On a tote robot's wheel suspension, an absorber's eye is held by a 10 mm pin. One end of the pin sits in the suspension arm, a 12 mm plate. Held only there, the pin would be a cantilever, so we want a second support on the eye's other side.

The arm is welded to a steel hub, 40 mm in outside diameter, that turns with it and runs on past the eye. From the hub's axis, the pin's axis is parallel and 95 mm above. The eye is 24 mm wide, and the gap between the arm and your part should be 25 mm. The pin's shoulder is 45 mm long and has to span arm, gap and support exactly. The absorber pushes square to the line between the two axes with up to 2,200 N, half of it on your side. The part swings with the hub. Quantity: 600 a year.

With 1,100 N at the pin, the support is a short lever standing on the hub. The shoulder sets its thickness: 45 - 12 - 25 = 8 mm. I cut it from S355 plate by laser, the same grade as a highly loaded arm would have, and weld it round the hub.

The shape tapers with the bending moment, from about 53 mm wide at the hub's axis to 32 mm at the pin's. Just above the hub it is about 49 mm wide. There 1,100 N x 75 mm over 8 x 49² / 6 gives 26 MPa, so the weld has an easy life too.

The hub hole is 40.4 mm, loose enough to slide on and be lined up before welding. The pin hole is finished to 10.03 mm, in line with the arm's, so that the pin goes through both without force. Large radii at all four corners keep the outline close to the two holes.

The model, in build123d:

```python
"""Swing cheek."""

from functools import cache
from build123d import *

X = Vector(1, 0, 0)
Y = Vector(0, 1, 0)
CUT = Mode.SUBTRACT
SLIP = 0.03  # a reamed hole over or under its pin
PIVOT, EYE = (255, 90), (255, 185)  # y and z of the hub's axis and of the absorber pin's, from the robot's origin on the floor
HUB_D = 40
ABSORBER_PIN_D = 10
CLEVIS_T = 8


def at(point, way, across=None):
    """A place whose z points along way."""
    return Plane(point, x_dir=across, z_dir=way).location


def across(axis, span):
    """The sketch plane square to an axis, from which an extrusion covers span. Its coordinates are y z, x z or x y."""
    return Plane.YZ.offset(min(span)) if axis is X else Plane.XZ.offset(-max(span)) if axis is Y else Plane.XY.offset(min(span))


def outline(plane, corners):
    """A closed outline; a third number rounds that corner."""
    with BuildSketch(plane) as sketch:
        with BuildLine():
            Polyline([c[:2] for c in corners], close=True)
        make_face()
        for radius in {c[2] for c in corners if len(c) > 2 and c[2]}:
            spots = [Vector(c[:2]) for c in corners if c[2:] == (radius,)]
            fillet([v for v in sketch.vertices() if any((Vector(v) - s).length < 1e-6 for s in spots)], radius)
    return sketch.sketch


def slab(axis, span, corners, mode=Mode.ADD):
    plane = across(axis, span)
    extrude(outline(plane, corners), abs(span[1] - span[0]), dir=plane.z_dir, mode=mode)


def rods(places, d, span, mode=Mode.ADD):
    with Locations(*[p * Pos(0, 0, sum(span) / 2) for p in places]):
        Cylinder(d / 2, abs(span[1] - span[0]), mode=mode)


def holes(places, d, depth):
    rods(places, d, (-depth, 0), CUT)


@cache
def make_swing_cheek():
    """It is welded on the hub, and carries the outer end of the absorber's pin."""
    (y, low), high = PIVOT, EYE[1]
    with BuildPart() as cheek:
        slab(X, (0, CLEVIS_T), [(y - 30, low - 29, 24), (y + 30, low - 29, 24), (y + 14, high + 16, 12), (y - 14, high + 16, 12)])
        holes([at((CLEVIS_T, *PIVOT), X)], HUB_D + 0.4, CLEVIS_T)
        holes([at((CLEVIS_T, *EYE), X)], ABSORBER_PIN_D + SLIP, CLEVIS_T)
    return cheek.part


result = make_swing_cheek()
```
